- Guard for the back of a small cable slitter: keeps hands off the blade and the feed roller while the slit cable comes out, and lets the user watch the cut.
- Heights are from the bench, sideways sizes from the machine's middle.
- It lies against two uprights, whose outer faces are 80 mm apart, and the edge of a top plate that ends at 178 mm.
- M6 threads in the uprights at ±32.5 mm, at heights of 65 and 124.5 mm.
- Cable of 1.5 to 25 mm leaves level through the guard, in the middle. The thinnest has its centre at 54 mm, the thickest at 68.3 mm.
- The roller is 34 mm across and its axis is at 45 mm. Its rim comes within 2 mm of the guard's inner face.
- The blade is 32 mm across and stands over the roller, in the middle. Its axle is set between 69.8 and 98 mm, and its edge comes within 3 mm of the guard's inner face.
- Below the uprights lies a base plate, flush with them at the back, with its top at 10 mm.
- Load: a hand's push. Dry workshop, 3,000 a year.

To watch the cut through the guard I need a clear sheet, and a flat one does, so it is laser cut from 3 mm acrylic with no tooling. It covers the full 80 mm width and runs from the base's top at 10 mm up to the frame's top at 178 mm. The roller spans 28 to 62 mm, so a sheet that ended at 48 mm, just under the cable, would leave its lower 20 mm bare.

The cable leaves through an upright slot, closed all round, from 48 to 84 mm. It is 30 mm wide, and its round top is centred at 69 mm, almost on the axis of a 25 mm cable, which leaves 2.5 mm at each side of it. Thinner cables lie lower in the same opening. A finger still fits through the slot; that is the cost of passing 25 mm. It can be cut there, for with the blade set for thin cable the edge stands 3 mm behind the opening. So the sheet alone doesn't keep fingers off the blade, nor off the top of the roller.

That takes a tunnel behind the outlet, a piece of its own, and I ask its designer for this: closed all round, 200 mm long, and screwed to the bench with its end against the sheet. Inside it is 30 mm wide and runs from 48 to 84 mm, as the outlet does. ISO 13857 asks for 200 mm at a slot up to 30 mm wide and 65 mm long, so fingers end short of the blade. It must be of clear sheet too, or it would hide the cut. With 3 mm walls it is 36 mm wide and stands between the lower screws' heads, which begin 27.5 mm from the middle. The machine mustn't be used until the tunnel is in place.

Four 6.6 mm holes give the M6 screws 0.3 mm all round, so the acrylic isn't forced sideways, and 4.2 mm of sheet stays outside each. The outer corners are rounded to 3 mm and the outlet's ends are half circles, since sharp acrylic corners chip and scratch hands.

CAD program (CadQuery, mm):

```python
"""Rear window. Covers blade and roller but for the cable's outlet.

Y points up from the middle of the lower edge, which is 10 mm over the bench.
Z points out of the machine, from the sheet's inner face.
"""

import cadquery as cq

FRAME_W = 80
FRAME_H = 178
CORNER_R = 3
UPRIGHT_T = 15
INNER_X = FRAME_W / 2 - UPRIGHT_T
SCREW_X = INNER_X + UPRIGHT_T / 2
M6_CLEAR = 6.6
WINDOW_T = 3
WINDOW_SCREW_Z = 124.5
REAR_Z, OUTLET_W, OUTLET_Z = 10, 30, 69  # the rear window's lower edge, at the base's top, and the slot that the cable leaves by
OUTLET_BOTTOM = 48
OUTLET_H = OUTLET_Z + OUTLET_W / 2 - OUTLET_BOTTOM  # a tunnel of this opening stands behind it
THUMB_Z = 65
REAR_SCREWS = [(x, z) for z in (WINDOW_SCREW_Z, THUMB_Z) for x in (-SCREW_X, SCREW_X)]

outlet = (
    cq.Workplane("XY")
    .center(0, OUTLET_BOTTOM + OUTLET_H / 2 - REAR_Z)
    .slot2D(OUTLET_H, OUTLET_W, 90)
    .extrude(WINDOW_T)
)

result = (
    cq.Workplane("XY")
    .box(FRAME_W, FRAME_H - REAR_Z, WINDOW_T, centered=(True, False, False))
    .cut(outlet)
    .edges("|Z")
    .edges("<Y or >Y")
    .fillet(CORNER_R)
    .faces(">Z")
    .workplane(origin=(0, 0, 0))
    .pushPoints([(x, z - REAR_Z) for x, z in REAR_SCREWS])
    .hole(M6_CLEAR)
)
```
